Cables run through a steel tube in the roll axis of a robot's forearm and rub on its ends as the axis turns. Each end needs a guard for the leads.

- Tube bore 30 mm. A groove inside, 31 mm in diameter, runs from 6.9 to 10.05 mm from each end face.
- Around the tube's end there is room up to 40 mm in diameter.
- The bundle is 21 mm across, and plugs of 15 mm are pulled through one at a time, so at least 25 mm must stay open.
- The leads twist up to 170° each way and press lightly on the edge. Grease may be present.
- It goes in by hand after the tube is mounted, and must not work loose.
- Two per robot, 600 a year.

The leads need a smooth, slippery edge, and the groove offers a way to hold it without glue or screws. Acetal slides well, stands grease and is springy enough to snap in, if the sleeve is slotted. It is turned from plastic tube.

A sleeve of 29.9 mm enters the 30 mm bore. At its end a bead 3 mm long and 30.8 mm in diameter is squeezed by 0.8 mm on the way in, then opens into the groove. The groove is 3.15 mm wide, so the bead has little end play.

A closed sleeve couldn't be pushed in by hand: to shrink such a ring by 0.8 mm over the 45° lead-in takes about 1000 N. So the sleeve has eight even slots, 2 mm wide and 10 mm long, from its tip to the lip (four saw cuts right across), with their edges deburred. The bead sits on eight fingers that each bend in by 0.4 mm at about 10 N, and a push of about 120 N seats the bush.

The bore is 27 mm, which leaves a wall of about 1.5 mm and lets the 15 mm plugs through. Outside the tube a lip 35 mm in diameter and 4 mm thick covers the steel edge and stops the bush from sliding in. The bore's mouths have 0.8 mm chamfers where the leads bend over them.

The part in CadQuery (millimetres):

```python
"""J4 tube bush."""

import cadquery as cq

LEAD = 0.5

BUSH_WALL, BUSH_GRIP, BUSH_LIP, BUSH_PLAY = 1.5, 10, 4, 0.1  # the plastic bush in a cable tube's end
BUSH_BEAD = (0.4, 3)
BUSH_CUTS = (4, 2)  # saw cuts right across the sleeve, which leave eight fingers: number, width
J4_TUBE = (35, 30)


def bush_blank(outside, bore):
    """It keeps the leads off the steel's edge. Its bead snaps into the tube, so that warmth only tightens it."""
    height, width = BUSH_BEAD
    mouth = 0.8  # the chamfer in the bore
    lip = outside / 2
    bead = bore / 2 + height
    neck = (bore - BUSH_PLAY) / 2
    inner = bore / 2 - BUSH_WALL
    return (
        cq.Workplane("XZ")
        .polyline([
            (bead - LEAD, -BUSH_GRIP),
            (bead, LEAD - BUSH_GRIP),
            (bead, width - BUSH_GRIP),
            (neck, width - BUSH_GRIP),
            (neck, 0),
            (lip - LEAD, 0),
            (lip, LEAD),
            (lip, BUSH_LIP - LEAD),
            (lip - LEAD, BUSH_LIP),
            (inner + mouth, BUSH_LIP),
            (inner, BUSH_LIP - mouth),
            (inner, mouth - BUSH_GRIP),
            (inner + mouth, -BUSH_GRIP),
        ])
        .close()
        .revolve(360, (0, 0, 0), (0, 1, 0))
    )


def bush_slots(outside):
    """From the tip to the lip, so that the bead can bend inward. Their edges are deburred."""
    count, width = BUSH_CUTS
    slot = cq.Workplane("XY", origin=(0, 0, -BUSH_GRIP)).rect(2 * outside, width).extrude(BUSH_GRIP)
    return [slot.rotate((0, 0, 0), (0, 0, 1), 180 * k / count) for k in range(count)]


outside, bore = J4_TUBE
result = bush_blank(outside, bore)
for slot in bush_slots(outside):
    result = result.cut(slot)
```
